- Keeps a bundle of cables and one air tube, 19 mm across, off a hollow shaft that spins round them at up to 3,400 rpm in a robot's swing joint.
- Datum: the reducer's output face, z upward along the axis. The part turns with this face.
- Output face: centring bore 40 mm; three M3 threads, 6 mm deep, on a 54 mm circle.
- Spinning shaft: bore 29 mm from z = 3 to 55.5, then a pulley with a 28.4 mm bore to z = 61 and a wider one to z = 78. In the wider one the heads of the pulley's four M3 screws spin too, from z = 61 to 64, and leave a 28 mm circle free.
- A fixed grommet closes the top at z = 108.8.
- Below the face there is a 66 mm hole, 8 mm deep, which must also hold the screw heads.
- The cables twist 168° each way and rub at both mouths.
- Dry indoor air; 300 a year.

The bundle needs 19 mm and the pulley's screw heads leave 28 mm, so the wall and both gaps share 4.5 mm a side. I take a 23 mm bore and 27 mm outside. That leaves 2 mm round the cables, a 2 mm wall and 0.5 mm to the screw heads.

The tube reaches z = 100. It stands 22 mm above the last spinning edge and stays 8.8 mm below the grommet.

A flange 62 mm across and 3 mm thick carries the three screws. Their heads end 6 mm below the face, inside the 8 mm hole. A pilot 1.5 mm high centres the tube in the 40 mm bore, because a gap of 0.5 mm allows little run-out over this length.

Everything except the screw holes is round, so it is turned from 6061 bar in one piece, drilled in a jig and anodised. The mouths are chamfered where the cables rub: 2.5 mm at the flange, and 0.6 mm at the top, where the wall is only 2 mm.

The part in OpenSCAD (millimetres):

```openscad
// Cable tube. .

$fn = 96;

LEAD_IN = 0.4;
CLEARANCE = 3.4;  // M3
INPUT_R = 19;
TUBE_SCREW_R = 27;
TUBE_R = 13.5;
TUBE_BORE_R = 11.5;
TUBE_H = 100;
TUBE_FLANGE_R = 31;
TUBE_FLANGE_T = 3;
FIT = 0.04;  // play of a pilot, taken off its diameter
TUBE_PILOT = [INPUT_R + 1 - FIT / 2, 1.5];  // radius, height
TUBE_OUTSIDE = [
    [TUBE_R - 0.3, TUBE_H],
    [TUBE_R, TUBE_H - 0.3],
    [TUBE_R, TUBE_PILOT[1]],
    [TUBE_PILOT[0] - LEAD_IN, TUBE_PILOT[1]],
    [TUBE_PILOT[0], TUBE_PILOT[1] - LEAD_IN],
    [TUBE_PILOT[0], 0],
    [TUBE_FLANGE_R, 0],
    [TUBE_FLANGE_R, -TUBE_FLANGE_T]
];
TUBE_MOUTHS = [0.6, 2.5];  // chamfers that spare the cables, at the top and at the flange
eps = 0.01;

module ring_of(radius, count) {
    for (k = [0 : count - 1])
        rotate([0, 0, 360 * k / count])
            translate([radius, 0, 0])
                children();
}

module tube_body() {
    top = TUBE_MOUTHS[0];
    bottom = TUBE_MOUTHS[1];
    rotate_extrude()
        polygon(concat(TUBE_OUTSIDE, [
            [TUBE_BORE_R + bottom, -TUBE_FLANGE_T],
            [TUBE_BORE_R, bottom - TUBE_FLANGE_T],
            [TUBE_BORE_R, TUBE_H - top],
            [TUBE_BORE_R + top, TUBE_H]
        ]));
}

difference() {
    tube_body();
    ring_of(TUBE_SCREW_R, 3)
        translate([0, 0, -TUBE_FLANGE_T - eps])
            cylinder(d = CLEARANCE, h = TUBE_FLANGE_T + 2 * eps);
}
```
